- Holds four upright copper bars across the rear of a 400 V cabinet.
- Datum: the plane of the insulators' feet, on the cabinet's centre line at mid-height; x across, y to the rear.
- Insulators: feet 30 in diameter, M8, at x = ±30 and ±90, z = ±30.
- Uprights: flange faces at y = 146, reaching in to x = ±100, with M6 studs at x = ±108, z = ±30.
- Earth bar: its outer face lies at x = 125, with an M8 bolt at y = 125, z = 0.
- Guard pillars: M5 at x = ±60, z = ±38.
- A guard 257 wide inside slides over it from the front.
- In a fault, neighbouring bars push apart with 780 N each, 45 behind the feet.
- Indoors, and earthed; 1,000 a year.

The load that matters is the fault. Two neighbouring bars push opposite ways and bend the web between them: 780 N x 46.5 mm = 36 N m. At the pillar holes, 104 mm of the 115 mm height is left. In 3 mm steel that gives about 230 MPa. In 2 mm it would be over 500 MPa, more than this sheet can bear. Even 3 mm leaves little in hand, so it needs a fault test.

The shape is a hat: a web, two legs running back 146 mm, and feet turned inward onto the uprights. It is laser cut and folded from galvanised DX51D, so it needs no paint and gives the earth bar a bare metal seat. The outside width is 256 mm, so the guard still slides over. The right leg has one 9 mm hole for the earth bar, which lies against its inner face. The insulators also get 9 mm holes, the studs 7 mm.

The model, in CadQuery:

```python
"""Bar carrier."""

import cadquery as cq

CLEAR = {3: 3.2, 4: 4.5, 5: 5.5, 6: 7, 8: 9, 12: 13}  # holes for screws
UPRIGHT_T = 2
UPRIGHT_EDGE_X = 100
COVER_Y = -419.5
COVER_T = 1.5
FLANGE_Y = COVER_Y + COVER_T  # front face of the front uprights' flanges, from the cabinet's middle
SEAT_Y = FLANGE_Y + UPRIGHT_T  # their back; the rear uprights mirror them, and the carrier sits there, at -SEAT_Y
STUD_X = 108
CARRIER_STUD = 30
CARRIER_H = 115
CARRIER_T = 3
CARRIER_Y = 270
CARRIER_X = 128
BAR_PITCH = 60
BAR_XS = [(k - 1.5) * BAR_PITCH for k in range(4)]  # L1, L2, L3 and N
EARTH_Y = 395
INSULATOR_Z = 30
INSULATOR_SEATS = [(x, z) for x in BAR_XS for z in (-INSULATOR_Z, INSULATOR_Z)]
PILLAR_Z = 38
PILLARS = [(x, z) for x in (-BAR_PITCH, BAR_PITCH) for z in (-PILLAR_Z, PILLAR_Z)]


def holes(plane, spots, d, reach):
    """Round holes that go reach to both sides of the plane."""
    return plane.pushPoints(spots).circle(d / 2).extrude(reach, both=True)


def carrier_hat(face_y, high):
    """Spans the rear uprights, with the rear face of its web at y = 0; the earth bar is bolted inside its right leg."""
    deep = -SEAT_Y - face_y
    middle = cq.Workplane("XY", origin=(0, (deep - CARRIER_T) / 2, 0))
    outside = middle.box(2 * CARRIER_X, deep + CARRIER_T, high).edges("|Z").fillet(2 * CARRIER_T)
    inside = middle.box(2 * (CARRIER_X - CARRIER_T), deep - CARRIER_T, high).edges("|Z").fillet(CARRIER_T)
    gap = cq.Workplane("XY", origin=(0, deep, 0)).box(2 * UPRIGHT_EDGE_X, 2 * CARRIER_T, high)
    studs = [(x, z) for x in (-STUD_X, STUD_X) for z in (-CARRIER_STUD, CARRIER_STUD)]
    return (
        outside.cut(inside)
        .cut(gap)
        .cut(holes(cq.Workplane("XZ", origin=(0, deep, 0)), studs, CLEAR[6], CARRIER_T))
        .cut(holes(cq.Workplane("YZ", origin=(CARRIER_X, 0, 0)), [(EARTH_Y - face_y, 0)], CLEAR[8], CARRIER_T))
    )


def make_bar_carrier():
    return (
        carrier_hat(CARRIER_Y, CARRIER_H)
        .cut(holes(cq.Workplane("XZ"), INSULATOR_SEATS, CLEAR[8], CARRIER_T))
        .cut(holes(cq.Workplane("XZ"), PILLARS, CLEAR[5], CARRIER_T))
    )


result = make_bar_carrier()
```
